Flat, level goods go to this station, so its vacuum cup should be short and steady. The body needs only 1 mm of give, for 5 N at most, and 4° of tilt.

It carries a flat sponge ring of 20 mm outside and 8 mm hole on its underside, our datum, with no leak between them. Its top slips by hand over a fitting on the cup's axis: hexagon 9.5 mm across flats, which seats on the body; stem 6.7 mm across, 3.5 mm long; flange head 9 mm across, 2 mm thick.

The envelope is 23 mm in diameter and 15 mm in height. The rated load is 3.5 N at 0.6 bar, and twice that must neither tear the body nor pull it off. Expect work at up to 80 °C. The order is for 50,000 a year.

One millimetre and 4° don't need a fold. A lip that flexes is enough, and it sways less. The lip is 20 mm across, thins to 0.5 mm at the edge, and meets the neck at a 9.2 mm waist. I estimate 1.5 mm of give, the last third of it into the sponge.

In plain tension the waist is the smallest section: 9.2 mm outside and 6 mm inside is 38 mm², so 7 N makes 0.18 MPa.

Underneath, a dish 1.4 mm deep opens to 12 mm diameter. Outside it the face is flat, for a glue band 4 mm wide.

Above the waist the neck widens to 12.5 mm to make room for the fitting: a 6 mm bore with 12% stretch on the stem, and an 8.6 mm groove for the head. Silicone of 50 Shore A is transfer moulded round a core, in splits that part sideways to free the waist.

The model, in build123d:

```python
"""Body F."""

import math
from dataclasses import dataclass
from build123d import *

@dataclass(frozen=True)
class Lip:
    """Heights on a body run up from the lip's glue face, which backs the sponge from its rim in to the dish."""
    d: float
    brim_w: float  # the flatter outer part of the upper side
    brim_z: float  # thickness where that ends
    glue_d: float  # the inner edge of the glue face; three quarters of the sponge's back are glued


@dataclass(frozen=True)
class Bellows:
    wall: float
    waist_d: float
    waist_h: float
    waist_z: float  # the lowest; the others lie half a pitch above a fold
    waists: int = 1
    folds: int = 0
    fold_d: float = 0
    fold_z: float = 0  # the lowest
    pitch: float = 0
    rim_h: float = 0
    rim_r: float = 0
    crease_r: float = 0  # inside the rim


@dataclass(frozen=True)
class Neck:
    d: float
    foot_z: float
    foot_r: float
    top_z: float
    top_r: float
    mouth_d: float
    roof_z: float  # where the bore opens into the chamber
    top: str = "plain"  # or "groove", "bead"


@dataclass(frozen=True)
class Seat:
    """The bore that snaps over a fitting. Depths run down from the top of the neck, which stops on the fitting's hexagon."""
    bore_d: float  # stretched over the fitting's stem, which is the seal
    lead_h: float
    throat: float  # the stem's length: the head catches behind a square step at this depth
    catch_d: float
    catch_h: float = 0  # a groove for a flange head; without it, a counterbore for a barb


@dataclass(frozen=True)
class Ring:
    """A die-cut washer."""
    d: float
    hole_d: float
    t: float


@dataclass(frozen=True)
class Cup:
    lip: Lip
    bellows: Bellows
    neck: Neck
    seat: Seat
    ring: Ring
    stroke: float  # until the lip lies flat and beds the sponge, with 2 to 4 N
    tilt: float  # degrees each way
    ribs: int = 0  # under the roof
    seam: bool = False  # the split mould's line stands up


LIP_EDGE = 0.5
BRIM_R = 2
FUNNEL_R = 1  # from the glue face a funnel leads up into the lowest waist
WAIST_BLEND = 0.55  # radius, as a share of the waist's height
GROOVE_DOWN, GROOVE_W, GROOVE_FLOOR, GROOVE_DEEP, GROOVE_R = 3, 2.2, 1, 1.1, 0.5
BEAD_OUT, BEAD_H, BEAD_R = 0.3, 0.8, 0.4
CROWN_W, CROWN_H, CROWN_R = 1.6, 0.7, 1.5
SEAM_W, SEAM_H = 0.3, 0.05
ROOF_R, SEAT_R = 0.5, 0.5  # stretched silicone tears at sharper corners
RIB_W, RIB_H = 1, 0.8  # ribs keep the bore open when the folds are shut
RIB_GAP, RIB_OVER = 0.5, 2.1  # from the counterbore, and out past the neck into the top cone
FLANGE_SEAT = Seat(bore_d=6, lead_h=0.4, throat=3.5, catch_d=8.6, catch_h=2)
CUP_F = Cup(  # flat
    Lip(d=20, brim_w=2.5, brim_z=0.9, glue_d=12),
    Bellows(wall=0.8, waist_d=9.2, waist_h=0.8, waist_z=2.3),
    Neck(d=12.5, foot_z=5.5, foot_r=1, top_z=13, top_r=0.5, mouth_d=6.6, roof_z=1.4, top="bead"),
    FLANGE_SEAT, Ring(d=20, hole_d=8, t=3.5),
    stroke=1.5, tilt=5, seam=True)  # the last third of the stroke sinks into the sponge


def half_section(corners):
    """A half section through the axis, from corners (radius, height, blend radius)."""
    with BuildSketch(Plane.XZ) as sketch:
        with BuildLine():
            FilletPolyline([c[:2] for c in corners], radius=[c[2] for c in corners], close=True)
        make_face()
    return sketch.sketch


def bellows_corners(cup):
    """The outside from the brim to the foot of the neck; each pair of corners is a cone."""
    lip, bellows, neck = cup.lip, cup.bellows, cup.neck
    fold_zs = [bellows.fold_z + fold * bellows.pitch for fold in range(bellows.folds)]
    waist_zs = [bellows.waist_z, *(z + bellows.pitch / 2 for z in fold_zs)][:bellows.waists]
    bands = [(z, bellows.waist_d, bellows.waist_h, bellows.waist_h * WAIST_BLEND) for z in waist_zs]
    bands += [(z, bellows.fold_d, bellows.rim_h, bellows.rim_r) for z in fold_zs]
    zigzag = [(d / 2, z + side * h / 2, blend) for z, d, h, blend in sorted(bands) for side in (-1, 1)]
    return [(lip.d / 2 - lip.brim_w, lip.brim_z, BRIM_R), *zigzag, (neck.d / 2, neck.foot_z, neck.foot_r)]


def neck_corners(neck):
    r, top = neck.d / 2, neck.top_z
    if neck.top == "groove":
        middle, floor = top - GROOVE_DOWN, r - GROOVE_DEEP
        return [(r, middle - GROOVE_W / 2, GROOVE_R), (floor, middle - GROOVE_FLOOR / 2, GROOVE_R),
                (floor, middle + GROOVE_FLOOR / 2, GROOVE_R), (r, middle + GROOVE_W / 2, GROOVE_R), (r, top, neck.top_r)]
    if neck.top == "bead":
        bead, under = r + BEAD_OUT, top - CROWN_H - BEAD_H
        return [(r, under - 2 * BEAD_OUT, BEAD_R), (bead, under, BEAD_R), (bead, top - CROWN_H, neck.top_r), (bead - CROWN_W, top, CROWN_R)]
    return [(r, top, neck.top_r)]


def outside_section(cup):
    lip_r = cup.lip.d / 2
    return half_section([(0, 0, 0), (lip_r, 0, 0), (lip_r, LIP_EDGE, 0), *bellows_corners(cup), *neck_corners(cup.neck), (0, cup.neck.top_z, 0)])


def inner_cone(start, end, wall):
    """The inner face of a cone of the bellows, as (height of its tip, slope)."""
    slope = (end[1] - start[1]) / (end[0] - start[0])
    return start[1] - slope * start[0] + math.copysign(wall * math.hypot(1, slope), slope), slope


def chamber_section(cup):
    """The room inside lip and folds. The lip thickens from its edge to the waist; the folds have an even wall."""
    lip, bellows, roof_z = cup.lip, cup.bellows, cup.neck.roof_z
    outside = bellows_corners(cup)
    cones = [inner_cone(start, end, bellows.wall) for start, end in zip(outside[::2], outside[1::2])]
    waist_r, waist_blend = bellows.waist_d / 2 - bellows.wall, bellows.waist_h * WAIST_BLEND + bellows.wall
    corners = [(0, 0, 0), (lip.glue_d / 2, 0, 0)]
    if bellows.folds:
        corners += [(waist_r, bellows.waist_z / 2, FUNNEL_R)]
    for fold in range(bellows.folds):
        below, under, over = cones[2 * fold:2 * fold + 3]
        crease_x = (over[0] - under[0]) / (under[1] - over[1])
        corners += [(waist_r, tip + slope * waist_r, waist_blend) for tip, slope in ((below, under) if fold else (under,))]
        corners += [(crease_x, over[0] + over[1] * crease_x, bellows.crease_r)]
    tip, slope = cones[2 * bellows.folds]
    return half_section([*corners, ((roof_z - tip) / slope, roof_z, ROOF_R), (0, roof_z, 0)])


def seat_section(cup):
    """Lead-in, throat and catch for the fitting. Under a groove the port is as wide as the throat."""
    seat, neck = cup.seat, cup.neck
    bore_r, catch_r, step = seat.bore_d / 2, seat.catch_d / 2, neck.top_z - seat.throat
    corners = [(0, neck.top_z, 0), (neck.mouth_d / 2, neck.top_z, 0), (bore_r, neck.top_z - seat.lead_h, SEAT_R), (bore_r, step, 0), (catch_r, step, SEAT_R)]
    if seat.catch_h:
        corners += [(catch_r, step - seat.catch_h, SEAT_R), (bore_r, step - seat.catch_h, SEAT_R)]
    return half_section([*corners, (corners[-1][0], neck.roof_z, 0), (0, neck.roof_z, 0)])


def seam_section(cup):
    """The mould's parting line over lip, folds and neck, clear of the glue face and the top."""
    half = outside_section(cup)
    with BuildSketch(Plane.XZ) as sketch:
        offset(Plane.XZ.to_local_coords(half), amount=SEAM_H)
        with Locations((cup.seat.bore_d / 2, LIP_EDGE / 2)):
            Rectangle(cup.lip.d, cup.neck.top_z - cup.neck.top_r - LIP_EDGE, align=Align.MIN, mode=Mode.INTERSECT)
        mirror(about=Plane.YZ)
    return sketch.sketch


cup = CUP_F

with BuildPart() as body:
    revolve(outside_section(cup), axis=Axis.Z)
    if cup.seam:
        extrude(seam_section(cup), amount=SEAM_W / 2, both=True)
    revolve(chamber_section(cup), axis=Axis.Z, mode=Mode.SUBTRACT)
    if cup.ribs:
        rib_from, rib_to = cup.seat.catch_d / 2 + RIB_GAP, cup.neck.d / 2 + RIB_OVER
        with BuildSketch(Plane.XY.offset(cup.neck.roof_z)):
            with PolarLocations((rib_from + rib_to) / 2, cup.ribs, start_angle=180 / cup.ribs):
                SlotOverall(rib_to - rib_from, RIB_W)
        extrude(amount=-RIB_H)
    revolve(seat_section(cup), axis=Axis.Z, mode=Mode.SUBTRACT)

result = body.part
```
